Three of these hold a finger ring in a small scroll chuck while it is engraved; at 400 machines that makes 1,200 a year.

Each one stands on a chuck jaw, square to its flat face, in an M4 thread 6.5 mm deep. It must come off by hand tool, since customers swap sets. The jaws move together, with each thread's axis between 5.5 and 22 mm from the chuck's centre. At the closest setting neighbouring axes are 9.5 mm apart.

The smallest ring to be gripped from within has a 16 mm bore; rings are up to 12 mm wide. The ring should sit against a stop at least 12 mm off the jaw, so that a tool can run past its far edge. Closing the chuck and the tool's pressure together load one piece with up to 70 N sideways at its end. It must not mark or rust from daily handling.

The smallest ring decides the tip. With the jaws right in, three tips of 3.5 mm span 2 x (5.5 + 1.75) = 14.5 mm and enter a 16 mm bore; 5.5 mm tips would span 16.5 mm and would not.

So the finger is a stepped pin: 8 mm diameter up to 9 mm from the jaw, 5.5 mm up to 15 mm, then 3.5 mm up to 28 mm. The last step is 13 mm long, enough for a 12 mm ring, and its shoulder is the stop, 15 mm off the jaw. The 8 mm foot gives a broad seat and still leaves 1.5 mm between neighbours.

At the root of the thin step, 70 N x 13 mm gives about 220 MPa. I therefore turn it from tempered 42CrMo4, and plate it against rust.

The M4 foot is 6 mm long, relieved under the shoulder so that it pulls up tight. A 2.5 mm cross hole in the 8 mm part takes a pin to tighten or loosen it. It needs a firm pull: 70 N at the tip tilts the foot once the thread holds less than 70 x 28 / 4 = 490 N, and 0.5 N m on the pin gives about 600 N.

The part in build123d (millimetres):

```python
"""Finger."""

import math
from build123d import *

RIGHT = (1, 0, 0)
BACK = (0, 1, 0)
FINGER_STEPS = [(8, 9), (5.5, 15), (3.5, 28)]  # for rings; the bangle adapters and other fingers take the same M4 threads


def seat(point, way, across=None):
    """A place whose z points along way."""
    return Location(Plane(point, x_dir=across or (BACK if abs(way[0]) == 1 else RIGHT), z_dir=way))


def outline(corners, mode=Mode.ADD):
    """A polygon in the open sketch; a third number rounds that corner."""
    with BuildSketch() as shape:
        Polygon(*[c[:2] for c in corners], align=None)
        for x, y, radius in (c for c in corners if len(c) > 2):
            fillet(shape.vertices().sort_by_distance((x, y, 0))[0], radius)
    add(shape.sketch, mode=mode)


def turned(profile, places=(Location(),), mode=Mode.ADD):
    """Revolves corners (diameter, height) about z, at each place."""
    with BuildPart() as solid:
        with BuildSketch(Plane.XZ):
            outline([(c[0] / 2, *c[1:]) for c in profile])
        revolve(axis=Axis.Z)
    with Locations(*places):
        add(solid.part, mode=mode)


def hole(places, *steps, lead=0, point=False):
    """A stepped hole from each place downward; each step is (diameter, depth reached)."""
    first, (last, floor) = steps[0][0], steps[-1]
    profile, top = [(0, 0)] + ([(first + 2 * lead, 0)] if lead else []), lead
    for d, depth in steps:
        profile += [(d, -top), (d, -depth)]
        top = depth
    turned(profile + [(0, -floor - point * last / 2 / math.tan(math.radians(59)))], places, Mode.SUBTRACT)


profile, start = [(0, -6), (3, -6), (4, -5.5), (4, -1.5), (3, -1.5), (3, 0)], 0
for d, end in FINGER_STEPS:
    profile += [(d, start), (d, end - 0.3), (d - 0.6, end)]
    start = end
with BuildPart() as finger:
    turned(profile + [(0, start)])
    d, height = FINGER_STEPS[0]
    hole([seat((d / 2, 0, height / 2), RIGHT)], (2.5, d))  # for the pin that tightens it

result = finger.part
```
